Rain and hose jets must be kept out of a battery box on an outdoor solar panel, from frost up to the heat of full sun. The joint runs round a rectangle of 124 × 122 mm with 7 mm corners, measured on its middle line. On one side is a flat-bottomed groove 2.6 mm wide in a plastic lid; on the other is the flat edge of a 2.1 mm plastic wall, which enters the groove and stops 1.6 mm from its floor. Between its ten screws the lid may bow and open this gap to 1.7 mm. The box is opened now and then to change the battery, and the seal should go back in.

A round cord suits a lid that bows, because it takes up a changing gap with little force. The gap settles its size. A 1.5 mm cord would not even touch; a 2.5 mm one has 4.9 mm² of section for a space of 4.2 mm², and would lift the lid. At 2 mm the squeeze is 20%, and still 15% where the gap opens to 1.7 mm. The cord then fills three quarters of the groove, which leaves it room to bulge.

Silicone keeps its spring in both frost and heat, though it will creep, and the places midway between screws have the least to spare.

The ring is pressed in one piece to the shape of the groove, corners included. That avoids a glued joint, the usual place for a leak, and the ring lies in place by itself while the lid goes on.

CAD program (CadQuery, mm):

```python
"""Lid seal."""

import cadquery as cq

WELL_W = 122
WELL_L = 120
WELL_R = 6
LID_CORD = 2


def well_line(out):
    """An outline that stands so far outside the middle of the well's wall."""
    x = WELL_W / 2 + 1 + out
    y = WELL_L / 2 + 1 + out
    r = WELL_R + 1 + out
    return (
        cq.Workplane("XY")
        .moveTo(-x + r, -y)
        .lineTo(x - r, -y)
        .tangentArcPoint((x, -y + r), relative=False)
        .lineTo(x, y - r)
        .tangentArcPoint((x - r, y), relative=False)
        .lineTo(-x + r, y)
        .tangentArcPoint((-x, y - r), relative=False)
        .lineTo(-x, -y + r)
        .tangentArcPoint((-x + r, -y), relative=False)
        .close()
    )


d = LID_CORD

path = well_line(0)
start = (-WELL_W / 2 + WELL_R, -WELL_L / 2 - 1, 0)
ring = cq.Workplane("YZ", origin=start).circle(d / 2).sweep(path)

result = ring
```
